Around each thruster's propeller lies a duct with a 164 mm bore, and a carrier must hold it concentric with the thruster's 40 mm nose. The nose face, our datum, has four M3 threads on a 30 mm circle, with a 10 mm shaft and a 19 mm seal flush in its middle; the propeller's 28 mm hub begins 14 mm beyond it, and the blades about 21 mm. Eight M3 screws come in radially through the duct's 4 mm wall, in pairs 4.5 degrees either side of four points a quarter turn apart, 3 mm beyond the datum. Assume that the duct passes on the whole 150 N of thrust, keep the water's way open, and plan for 600 a year in the sea.

The water must pass, so the carrier is a hub with four thin arms, each ending in a foot against the duct. It is laser cut from 6 mm plate of 316, then drilled and tapped in a jig, and painted.

The arms are only 4 mm wide across the flow, but 6 mm deep along it, the way the thrust bends them. A quarter of 150 N, at the duct's wall 62 mm out from the hub, gives 37.5 × 62 / 24 = 97 MPa. Fillets of 3.5 mm ease the arms' roots.

Each foot is 23 mm wide and 9 mm deep, so two radial M3 threads fit beside the arm. Across the feet it measures 163.7 mm, which slips into the duct and centres it. The hub's 14 mm hole clears the shaft, but covers the rim of the 19 mm seal and so keeps it in. Beyond the 6 mm plate, 8 mm stay free to the propeller's hub, or 5 mm over the heads of M3 cap screws, and about 15 mm to the blades.

CAD program (build123d, mm):

```python
"""Duct spider."""

from build123d import *

CLEAR = {2.5: 2.9, 3: 3.4, 4: 4.5, 5: 5.5, 6: 6.6, 8: 9, 10: 11}  # ISO 273 medium
NOSE_TIP_D = 40
NOSE_PCD = 30
SPIDER_T, SPIDER_ARM, SPIDER_FOOT, SPIDER_FOOT_ANGLE = 6, 4, 23, 4.5
DUCT_BORE = 164
HANGING = (Align.CENTER, Align.CENTER, Align.MAX)


def circle_of(pcd, count, z=0, start=0, turn=Rot()):
    return [Rot(0, 0, start + 360 * k / count) * Pos(pcd / 2, 0, z) * turn for k in range(count)]


def radial(radius, z, angle=0):
    return Rot(0, 0, angle) * Pos(radius, 0, z) * Rot(0, 90, 0)


def drill(places, d, depth):
    with Locations(*places):
        Cylinder(d / 2, depth, align=HANGING, mode=Mode.SUBTRACT)


def duct_screws(radius, z):
    return [radial(radius, z, 90 * k + way * SPIDER_FOOT_ANGLE) for k in range(4) for way in (-1, 1)]


rim = (DUCT_BORE - 0.3) / 2
with BuildPart() as spider:
    with BuildSketch() as plan:
        Circle(rim)
        Circle(rim - 9, mode=Mode.SUBTRACT)
        with GridLocations(rim + SPIDER_FOOT, rim + SPIDER_FOOT, 2, 2):
            Rectangle(rim, rim, mode=Mode.SUBTRACT)
        Circle(NOSE_TIP_D / 2)
        with PolarLocations(0, 2, angular_range=180):
            Rectangle(2 * rim - 10, SPIDER_ARM)
        fillet([v for v in plan.vertices() if min(abs(v.X), abs(v.Y)) < SPIDER_ARM / 2 + 0.1], 3.5)
        Circle(7, mode=Mode.SUBTRACT)
    extrude(amount=SPIDER_T)
    drill(circle_of(NOSE_PCD, 4, SPIDER_T, 45), CLEAR[3], SPIDER_T)
    drill(duct_screws(rim, SPIDER_T / 2), 3, 10)

result = spider.part
```
